Close the back of a robot's elbow, over a motor and a belt, and carry the cable fittings there. Datum: the joint face is y = 0, y runs back, z is up from the elbow axis, x right; mm.

The housing's rim is about 150 wide, from z 56 to 245. It has M5 threads at (x, z) = (0, 234), (±65, 142) and (±46, 74). The motor, 60 square, is centred on z 99 and reaches y 89.

- Guard tube on the axis x 0, z 170: press seat 63, collar 66, from the back.
- Cable socket on top at (−40, 78), seat z 210: hole 30, four M3 on a 29.4 square. Its plug needs free space above.
- On the back: a 25 gland hole at (−49, 174), an M5 clip thread at (−47, 104), and valve threads M3 at (20, 98) and (36, 98).

It rides on the arm, so keep it light. Indoors, dusty. 400 yearly.

The motor's end sets the depth: the back stands at y 108 and is 8 mm thick, which leaves 11 mm behind the motor. That thickness also gives the valve, clip and gland something to hold.

A hood with seats on two sides, made 400 times a year, suits sand casting in A356. The walls are 5 mm. A core forms the room, and rim, back and socket seat are milled.

Behind y 15 the top steps down to a shelf, which makes room for the plug. It is 6 mm thick under the socket, and its seat is open to the side and back, so water runs off.

Four screws sit deep in bosses and clamp only 40 mm of metal, so M5 × 50 is long enough. The top screw stands ahead of the step and clamps 10 mm. The guard tube's seat is bored from the back, with its collar recessed 2.5 mm.

CAD program (build123d, mm):

```python
"""Elbow cover."""

import math
from bisect import bisect
from collections import namedtuple
from functools import cache
from itertools import accumulate
from build123d import *

J4_OFFSET = 170
DRAFT = 1.5
ALLOY_STOCK = 2
LEAD = 0.5  # lead-in chamfer of seats and spigots
PITCH = {3: 0.5, 4: 0.7, 5: 0.8, 6: 1, 8: 1.25, 10: 1.5, 12: 1.75, 16: 2}
CLEAR = {3: 3.4, 4: 4.5, 5: 5.5, 6: 6.6, 8: 9, 10: 11, 16: 18}
SINK = {3: 6.5, 4: 8, 5: 10, 6: 11, 8: 15, 10: 18, 16: 34}
DRILL_POINT = 140
RUN_OUT = 3  # pitches of drilled hole under a blind thread
WAYS = {"+X": (1, 0, 0), "-X": (-1, 0, 0), "+Y": (0, 1, 0), "-Y": (0, -1, 0), "+Z": (0, 0, 1), "-Z": (0, 0, -1)}
Flat = namedtuple("Flat", "way at width height above")
Bore = namedtuple("Bore", "way at d depth cored fit above", defaults=(0, False, 0))
Pocket = namedtuple("Pocket", "way at corners depth above", defaults=(0,))
Holes = namedtuple("Holes", "way at d depth kind above", defaults=("through", 0))  # kind: through, blind, flat, reamed, countersunk
Threads = namedtuple("Threads", "way at m depth drilled pitch above", defaults=(0, 0, 0))  # drilled: the hole's depth, where it breaks through or has a short run-out


def vector(way):
    return Vector(WAYS[way] if isinstance(way, str) else way)


def facing(way, at=(0, 0, 0)):
    """The plane at a point that looks along way; its x is the piece's X, or Y where it looks along X."""
    normal = vector(way)
    return Plane(at, x_dir=(0, 1, 0) if abs(normal.X) > 0.7 else (1, 0, 0), z_dir=normal)


def on(way, at):
    return facing(way, at).location


def polar(radius, angle):
    return radius * math.cos(math.radians(angle)), radius * math.sin(math.radians(angle))


def ring(way, at, circle, count, start=0):
    """The points of a bolt circle."""
    return [facing(way, at).from_local_coords(polar(circle / 2, start + 360 * k / count)) for k in range(count)]


def grid(way, at, width, height):
    """The four corners of a rectangle of holes."""
    return [facing(way, at).from_local_coords((i * width / 2, k * height / 2)) for i, k in ((1, 1), (-1, 1), (-1, -1), (1, -1))]


def moved(points, way, by):
    return [Vector(p) + vector(way) * by for p in points]


def oblong(width, height, radius, centre=(0, 0)):
    """The corner circles of a rounded rectangle."""
    return [(centre[0] + i * (width / 2 - radius), centre[1] + k * (height / 2 - radius), radius) for i, k in ((1, 1), (-1, 1), (-1, -1), (1, -1))]


def hull(corners):
    """The face inside a band stretched round circles (x, y, r), given anticlockwise."""
    normals = [math.degrees(math.atan2(b[1] - a[1], b[0] - a[0]) - math.acos((a[2] - b[2]) / math.dist(a[:2], b[:2]))) for a, b in zip(corners, corners[1:] + corners[:1])]
    rim = lambda corner, angle: Vector(*corner[:2]) + Vector(*polar(corner[2], angle))
    edges = []
    for k, corner in enumerate(corners):
        enter, leave = normals[k - 1], normals[k]
        edges.append(Edge.make_three_point_arc(rim(corner, enter), rim(corner, enter + (leave - enter) % 360 / 2), rim(corner, leave)))
        edges.append(Edge.make_line(rim(corner, leave), rim(corners[(k + 1) % len(corners)], leave)))
    return Face(Wire(edges))


def turned(profile, rounds=()):
    """A solid of revolution about Z through (radius, z); rounds: (index of a corner, its radius)."""
    with BuildPart(mode=Mode.PRIVATE) as part:
        with BuildSketch(Plane.XZ) as section:
            with BuildLine():
                Polyline(*profile, close=True)
            make_face()
            for index, radius in rounds:
                fillet(section.vertices().sort_by_distance((*profile[index], 0))[0], radius)
        revolve(axis=Axis.Z)
    return part.part


def round_boss(way, at, d, length, draft=DRAFT, edge=0):
    """A round boss that stands on at and narrows by its draft."""
    top = d / 2 - length * math.tan(math.radians(draft))
    return on(way, at) * turned([(0, 0), (d / 2, 0), (top, length), (0, length)], [(2, edge)] if edge else [])


def point_of(d):
    return d / 2 / math.tan(math.radians(DRILL_POINT / 2))


def take_off(way, points, cutter):
    with Locations(*[on(way, p) for p in points]):
        add(cutter, mode=Mode.SUBTRACT)


def face_off(flat):
    take_off(flat.way, [flat.at], Solid.make_box(flat.width, flat.height, flat.above + 1, Plane((-flat.width / 2, -flat.height / 2, 0))))


def bore(seat):
    r, lead = seat.d / 2, LEAD * seat.fit
    mouth = [(r, -lead), (r + lead, 0)] if lead else []
    take_off(seat.way, [seat.at], turned([(0, -seat.depth), (r, -seat.depth), *mouth, (r + lead, seat.above + 0.01), (0, seat.above + 0.01)]))


def pocket(room):
    take_off(room.way, [room.at], Solid.extrude(Pos(0, 0, -room.depth) * hull(room.corners), (0, 0, room.depth + room.above + 0.01)))


def drill(holes):
    r, top = holes.d / 2, holes.above + 0.01
    floor = {"blind": [(0, -holes.depth - point_of(holes.d)), (r, -holes.depth)], "through": [(0, -holes.depth - 1), (r, -holes.depth - 1)]}.get(holes.kind, [(0, -holes.depth), (r, -holes.depth)])
    if holes.kind == "reamed":
        floor = [(0, -holes.depth - 1 - point_of(holes.d - 0.2)), (r - 0.1, -holes.depth - 1), (r - 0.1, -holes.depth), (r, -holes.depth)]
    if holes.kind == "countersunk":
        floor = [(0, -r), (r, 0)]
    take_off(holes.way, holes.at, turned([*floor, (r, top), (0, top)]))


def tap_drill(threads):
    """Diameter and depth of the hole for a thread."""
    pitch = threads.pitch or PITCH[threads.m]
    return round((threads.m - pitch) * 10 + 0.1) / 10, threads.drilled or threads.depth + RUN_OUT * pitch


def tap(threads):
    (core, deep), r, top = tap_drill(threads), threads.m / 2, threads.above + 0.01
    floor = [(0, -deep - point_of(core)), (core / 2, -deep), (core / 2, -threads.depth), (r, -threads.depth)] if deep > threads.depth else [(0, -deep - 1), (r, -deep - 1)]
    take_off(threads.way, threads.at, turned([*floor, (r, top), (0, top)]))


def section(x, y0, y1, z0, z1, n, mid, slope, side):
    """The outline across X at x: y0 to y1 wide at height mid, z0 to z1 high. n: 2 an ellipse, 6 nearly square. Both halves lean in from mid by slope."""
    y, half, edges = (y0 + y1) / 2, (y1 - y0) / 2, []
    for high, power in zip((z1 - mid, z0 - mid), n):
        lean = min(slope * abs(high), 0.6 * half)
        turns = [k * math.pi / 400 for k in range(401)]
        rise = [abs(math.sin(t)) ** (2 / power) if 0 < k < 400 else 0 for k, t in enumerate(turns)]
        fine = [Vector(x, y + (half - lean * r) * math.copysign(abs(math.cos(t)) ** (2 / power), math.cos(t)), mid + high * r) for t, r in zip(turns, rise)]
        run = [0, *accumulate((b - a).length for a, b in zip(fine, fine[1:]))]
        spots = [(bisect(run, s := run[-1] * k / 12) - 1, s) for k in range(1, 12)]
        points = [fine[0], *(fine[i] + (fine[i + 1] - fine[i]) * ((s - run[i]) / (run[i + 1] - run[i])) for i, s in spots), fine[-1]]
        ways = [Vector(0, -lean, way * high).normalized() * (run[-1] / 12) for way in (1, -1)]
        edges.append(Edge.make_spline(points, ways, parameters=list(range(13)), scale=False))
    return Wire([edges[side < 0], Edge.make_line((x, y0, mid), (x, y1, mid))] if side else edges)


def rounded(row, depth, how):
    """Rows that close an end over depth: a "dome", a barrel about "y" or "z", or "flat" with an edge of that radius."""
    x, y0, y1, z0, z1, n, mid = row
    y, out = (y0 + y1) / 2, []
    for f in (0.12, 0.2, 0.3, 0.4, 0.5, 0.6, 0.7, 0.8, 0.87, 0.93, 0.97, 0.99, 1):
        fy, fz = {"dome": (f, f), "y": (1, f), "z": (f, 1 - (1 - f) ** 4 * 1.3), "flat": (1, 1)}[how]
        edge = abs(depth) * (1 - f) * (how == "flat")
        out.append((x + depth * (1 - math.sqrt(1 - f * f)), y + (y0 - y) * fy + edge, y + (y1 - y) * fy - edge, mid + (z0 - mid) * fz + edge, mid + (z1 - mid) * fz - edge, n, mid))
    return out


def even(rows):
    """Rows at even steps, on curves that pass through the given ones and never overshoot them."""
    flat = [(*r[:5], *(r[5] if isinstance(r[5], tuple) else (r[5], r[5])), r[6]) for r in rows]
    steps = [math.hypot(b[0] - a[0], max(abs(v - u) for u, v in zip(a[1:5], b[1:5]))) for a, b in zip(flat, flat[1:])]
    rates = [[(v - u) / h for u, v in zip(a, b)] for a, b, h in zip(flat, flat[1:], steps)]
    slopes = [rates[0], *([2 * p * q / (p + q) if p * q > 0 else 0 for p, q in zip(a, b)] for a, b in zip(rates, rates[1:])), rates[-1]]
    out, count = [], min(max(round(sum(steps) / 12), 20), 56)
    for i in range(count):
        s, k = i * sum(steps) / (count - 1), 0
        while k < len(steps) - 1 and s > steps[k]:
            s, k = s - steps[k], k + 1
        t, h = s / steps[k], steps[k]
        r = [(1 + 2 * t) * (1 - t) ** 2 * a + t * (1 - t) ** 2 * h * p + t * t * (3 - 2 * t) * b + t * t * (t - 1) * h * q for a, b, p, q in zip(flat[k], flat[k + 1], slopes[k], slopes[k + 1])]
        out.append((*r[:5], (r[5], r[6]), r[7]))
    return out


def laid(rows, wall, start, end):
    if wall:
        near = lambda k: (rows[max(k - 1, 0)], rows[min(k + 1, len(rows) - 1)])
        slope = lambda k, i: (near(k)[1][i] - near(k)[0][i]) / (near(k)[1][0] - near(k)[0][0])
        rows = [(r[0], *(r[i] + wall * math.hypot(1, slope(k, i)) * (1 if i % 2 else -1) for i in range(1, 5)), *r[5:]) for k, r in enumerate(rows)]
    for way, how in ((1, start), (-1, end)):
        first, rest = (rows[0], rows[1:]) if way > 0 else (rows[-1], rows[-2::-1])
        first = (first[0] + way * (wall if how else -bool(wall)), *first[1:])
        rows = ((rounded(first, way * max(how[0] - wall, 1), how[1]) if how else [first]) + rest)[::way]
    return even(rows)


def body(rows, mid, at, wall=0, start=None, end=None, side=0, draft=DRAFT):
    """A smooth solid along the X of plane at, through rows (x, y0, y1, z0, z1, n), widest at z = mid. With wall: the room inside it. side: only the half above or below mid."""
    rows = [(*r[:6], r[6] - side * bool(wall)) for r in laid([(*r, mid) for r in rows], wall, start, end)]
    near = [(rows[max(k - 1, 0)], rows[min(k + 1, len(rows) - 1)]) for k in range(len(rows))]
    steep = [min(math.hypot(1, max(abs(b[1] - a[1]), abs(b[2] - a[2])) / (b[0] - a[0])), 4) for a, b in near]
    return Solid.make_loft([at * section(*r, math.tan(math.radians(draft)) * s, side) for r, s in zip(rows, steep)])


BARREL = Plane((0, 0, 0), x_dir=(0, 1, 0), z_dir=(0, 0, 1))  # rows: y, -x from and to, z from and to
CAP_ROWS = [(-ALLOY_STOCK, -75, 75, 56, 245, (2, 4)), (55, -74, 74, 57, 244, (2, 4)), (110, -73, 73, 58, 243, (2, 4))]
CAP_END, CAP_WALL, CAP_BACK_T, CAP_GRIP, CAP_TOP_GRIP = CAP_ROWS[-1][0] - ALLOY_STOCK, 5, 8, 40, 10
SHELF_Y, SHELF_Z, SHELF_T = 15, J4_OFFSET + 40, 6  # the cover's top steps down to a shelf for the harness socket
CAP_SCREWS = [(0, 0, 234), *((x * i, 0, z) for i in (1, -1) for x, z in ((65, 142), (46, 74))[::i])]
CAP_BOSS_D, CAP_BOSSES = 27, [(x * 1.08, z + (z - 145) * 0.04) for x, _, z in CAP_SCREWS]  # each boss sinks into the wall beside its screw
ELBOW_SOCKET = (-40, 78, SHELF_Z)
ELBOW_HOLES = 29.4
ELBOW_SHELL = 30
GLAND_D = 25
CAP_GLAND_AT = (-49, CAP_END, 174)
LEAD_CLIP_AT = (-47, CAP_END, 104)
VALVE_AT, VALVE_SPAN, VALVE_DROP = (28, CAP_END, 107), 16, 9
CAP_RIM = Flat("-Y", (0, 0, 152), 170, 206, ALLOY_STOCK)
CAP_BACK = Flat("+Y", (0, CAP_END, 152), 170, 206, ALLOY_STOCK)
CAP_BOLTS = Holes("-Y", CAP_SCREWS, CLEAR[5], CAP_GRIP)
CAP_HEADS = [Holes("+Y", moved(CAP_SCREWS[1:], "+Y", CAP_END), SINK[5], CAP_END - CAP_GRIP, "flat"), Holes("+Y", moved(CAP_SCREWS[:1], "+Y", SHELF_Y), SINK[5], SHELF_Y - CAP_TOP_GRIP, "flat", 2)]
GUARD_COLLAR = Bore("+Y", (0, CAP_END, J4_OFFSET), 66, 2.5)
GUARD_SEAT = Bore("+Y", (0, CAP_END - GUARD_COLLAR.depth, J4_OFFSET), 63, 8, 0, True)
CAP_GLAND_WAY = Bore("+Y", CAP_GLAND_AT, GLAND_D, CAP_BACK_T + 1)
LEAD_CLIP_THREAD = Threads("+Y", [LEAD_CLIP_AT], 5, CAP_BACK_T, CAP_BACK_T)
SOCKET_FACE = Pocket("+Z", Vector(ELBOW_SOCKET) + (0, 0, 4), oblong(56, 60, 7, (-4, 6)), 4)  # open to the side and the back, so that it drains
HARNESS_WAY = Bore("+Z", ELBOW_SOCKET, ELBOW_SHELL, SHELF_T + 1)  # the motors' plugs pass through it
ELBOW_SOCKET_THREADS = Threads("+Z", grid("+Z", ELBOW_SOCKET, ELBOW_HOLES, ELBOW_HOLES), 3, SHELF_T, SHELF_T)
VALVE_THREADS = Threads("+Y", moved(ring("+Y", VALVE_AT, VALVE_SPAN, 2), "-Z", VALVE_DROP), 3, 9, 9)


def over_shelf(y, z, radius, draft=0):
    """The space behind y and above z, right across the cover."""
    length, slope = 120, math.tan(math.radians(draft))
    with BuildSketch(Plane.YZ, mode=Mode.PRIVATE) as step:
        Polygon((y, z), (y + length, z - length * slope), (y + length, z + length), (y - length * slope, z + length), align=None)
        fillet(step.vertices().sort_by_distance((y, z, 0))[0], radius)
    return Solid.extrude(Plane.YZ.offset(-length) * step.face(), (2 * length, 0, 0))


@cache
def elbow_cover_skin():
    with BuildPart() as cover:
        add(body(CAP_ROWS, J4_OFFSET, BARREL, end=(7, "flat"), draft=0))
        add(over_shelf(SHELF_Y, SOCKET_FACE.at.Z, 6, DRAFT), mode=Mode.SUBTRACT)
    return cover.part


@cache
def elbow_cover_room():
    with BuildPart() as room:
        add(body(CAP_ROWS, J4_OFFSET, BARREL, CAP_WALL, draft=0))
        split(bisect_by=facing("-Y", (0, CAP_END - CAP_BACK_T, 0)))
        add(over_shelf(SHELF_Y - SHELF_T, SHELF_Z - SHELF_T, 14), mode=Mode.SUBTRACT)
        for x, z in CAP_BOSSES:
            add(round_boss("-Y", (x, CAP_END, z), CAP_BOSS_D, CAP_END + 5, 1), mode=Mode.SUBTRACT)
    return room.part


with BuildPart() as cover:
    add(elbow_cover_skin())
    add(elbow_cover_room(), mode=Mode.SUBTRACT)
    face_off(CAP_RIM)
    face_off(CAP_BACK)
    pocket(SOCKET_FACE)
    for seat in (GUARD_COLLAR, GUARD_SEAT, CAP_GLAND_WAY, HARNESS_WAY):
        bore(seat)
    for holes in (CAP_BOLTS, *CAP_HEADS):
        drill(holes)
    for threads in (ELBOW_SOCKET_THREADS, VALVE_THREADS, LEAD_CLIP_THREAD):
        tap(threads)

result = cover.part
```
